- Lower, sliding half of a spring strut; it presses a track unit's tail to the floor.
- Heights from the idler axle's centre, at rest.
- Axle: 4.98 mm across, with 8.3 mm of free length for the rod's end. The floor is 13.6 below.
- Guide: 7 mm bore, from 31.1 to 56.6. It moves 2 up and 13 down along the rod.
- Stop: an M2.5 × 6 thread-forming screw, head 4.5 mm, works in the guide's rear slot, which runs from 44.1 to 63.6.
- Spring: 8 mm outside, 7 mm inside, upper end at 31.1. It needs 24.1 mm of length at rest.
- Takes 30 N along its length at the stop, and 11 N sideways at the axle, unlubricated.
- Forty a year.

Filament printed upright, the slender shank would be weak across its layers; lying down, it would need supports. Nylon powder printing gives PA12 nearly equal strength both ways, and the material slides dry.

The shank is 6.7 mm across, with 0.3 mm of play in the guide; the side load gives 11 × 33 / 29.5 mm³ = 12 MPa. The stop screw sits at 48.4, which gives 2 mm of travel out and 13 mm in. It bites in a 2.1 mm hole. The rod runs on 7 mm above the screw and keeps about 22 mm in the guide when fully extended.

The foot's top is 7 mm above the axle, where it seats the spring. The foot is 8 mm thick, which leaves 0.3 mm of side play on the axle, and its bore is reamed to 5.03 mm. It tapers below to a 10 mm sole, 5 mm under the axle.

CAD program (CadQuery, mm):

```python
"""Strut rod. The origin lies on the idler axle; the stop screw comes from +x."""

import math
import cadquery as cq

LEAD_IN = 0.4
FREE = 0.03  # bores that slip or turn are reamed so much over size
BAND = 1.2
RIB_H = 1.4
WHEEL_R, IDLER_R, POD_LENGTH = 24.4, 11, 74.7
IDLER_BEARING = (5, 11, 5, 6.9)  # 685
POD_TILT = math.degrees(math.asin((WHEEL_R - IDLER_R) / POD_LENGTH))  # the lower run lies flat
IDLER_X, IDLER_Z = POD_LENGTH * math.cos(math.radians(POD_TILT)), IDLER_R + BAND + RIB_H
POST_X = 66.75
PIVOT_Z = 78.5
STRUT_OFFSET = 12
GUIDE_D = 7
FOOT_BORE = IDLER_BEARING[0] + FREE
ROD_PLAY = 0.3
EYE_H = 9
ROD_D, ROD_FLAT, ROD_TIP = GUIDE_D - ROD_PLAY, 0.3, 7
FOOT_L, FOOT_W, FOOT_TOP, FOOT_FACE, FOOT_SOLE, FOOT_UNDER = 16, 8, 7, 5.5, 10, 5
BUMP = 13
SLOT_W, SLOT_TOP = 5.1, 5  # the bridge over the slot takes the stop screw's blow in a fall
STOP_SCREW = (2.5, 6, 4.5, 2.5)  # thread, length, head, head height
STOP_PILOT = 2.1
STRUT_SPAN = math.hypot(IDLER_X - POST_X, PIVOT_Z - IDLER_Z)
STRUT_L = math.sqrt(STRUT_SPAN ** 2 - STRUT_OFFSET ** 2)  # idler axle to pivot, along the rod
SLEEVE_TOP = STRUT_L + EYE_H / 2  # these from the idler axle
STOP_AT = SLEEVE_TOP - SLOT_TOP - STOP_SCREW[2] / 2 - BUMP

half = [(FOOT_SOLE / 2, -FOOT_UNDER), (FOOT_L / 2, FOOT_TOP - FOOT_FACE), (FOOT_L / 2, FOOT_TOP)]
rod = (
    cq.Workplane("XZ")
    .polyline(half + [(-x, z) for x, z in reversed(half)])
    .close()
    .extrude(FOOT_W / 2, both=True)
    .union(cq.Workplane("XY").circle(ROD_D / 2).extrude(STOP_AT + ROD_TIP))
    .faces(">Z")
    .edges()
    .chamfer(LEAD_IN)
    .copyWorkplane(cq.Workplane("XZ", origin=(0, -FOOT_W / 2, 0)))
    .hole(FOOT_BORE)
    .copyWorkplane(cq.Workplane("YZ", origin=(ROD_D / 2, 0, STOP_AT)))  # seat of the stop screw
    .cboreHole(STOP_PILOT, SLOT_W, ROD_FLAT)
)

result = rod
```
